The front axle of a small robot vehicle hangs on a U-shaped swinging arm. This is one leg of the U. The datum is its pivot axis, which lies across the vehicle.
- A pivot tube, 21.8 mm outside and 39.5 mm long, must be held centrally on the datum.
- The leg ends on the flat rear face of a cross member, 40 mm high and centred on the pivot's height, 72 mm ahead of the datum.
- The fork around the pivot is 43.7 mm wide inside.
- A fixed frame tube stands 35 mm behind the datum. The arm swings from 3 degrees down to 12 degrees up.
- Loads: 1.2 kN of pull along the leg, and 0.5 kN sideways at the pivot.
- Splashed with water and grit; 400 needed yearly.

The pivot tube has to pass through the leg, and that settles the height. In a 40 mm high section a 22 mm hole leaves 9 mm above and below it; a 25 mm section would leave 1.5 mm. Forty also matches the cross member, so the weld runs over its full height.

I choose 40 × 25 × 2 mm S235 tube. At 25 mm wide it stays well inside the fork, and the pivot tube stands out 7 mm on each side, where it can be welded all round.

The side load gives 500 N × 72 mm = 36 N·m at the cross member. With about 1940 mm³ that is 19 MPa.

The tube is sawn to 89 mm, 17 mm of it behind the pivot. Its rear corners swing on a 26 mm radius and clear the frame tube by 9 mm.

CAD program (CadQuery, mm):

```python
"""Arm tube."""

import cadquery as cq

AXLE_X = 312.5
TUBE = 25
TUBE_R = 2
FRONT_PIVOT = (-160, 124)
ARM_H = 40
ARM_WALL = 2
ARM_TAIL = 17
BOSS_D = 22
ROLL_PIN = (19.96, 120)
ROLL_SHIM = (20.1, 28, 1)
ROLL_PITCH = (ROLL_PIN[1] + ROLL_SHIM[2]) / 2
ARM_CROSS_X = ROLL_PITCH - AXLE_X


def make_arm_tube():
    """One side of the front arm, about its pivot."""
    reach = FRONT_PIVOT[0] - ARM_CROSS_X - ARM_H / 2
    length = reach + ARM_TAIL
    section = cq.Workplane("YZ", origin=(-reach, 0, 0))
    bore = section.rect(TUBE - 2 * ARM_WALL, ARM_H - 2 * ARM_WALL).extrude(length)
    boss_hole = cq.Workplane("XZ").circle(BOSS_D / 2).extrude(TUBE, both=True)
    return (
        section.rect(TUBE, ARM_H)
        .extrude(length)
        .edges("|X")
        .fillet(TUBE_R)
        .cut(bore)
        .cut(boss_hole)
    )


result = make_arm_tube()
```
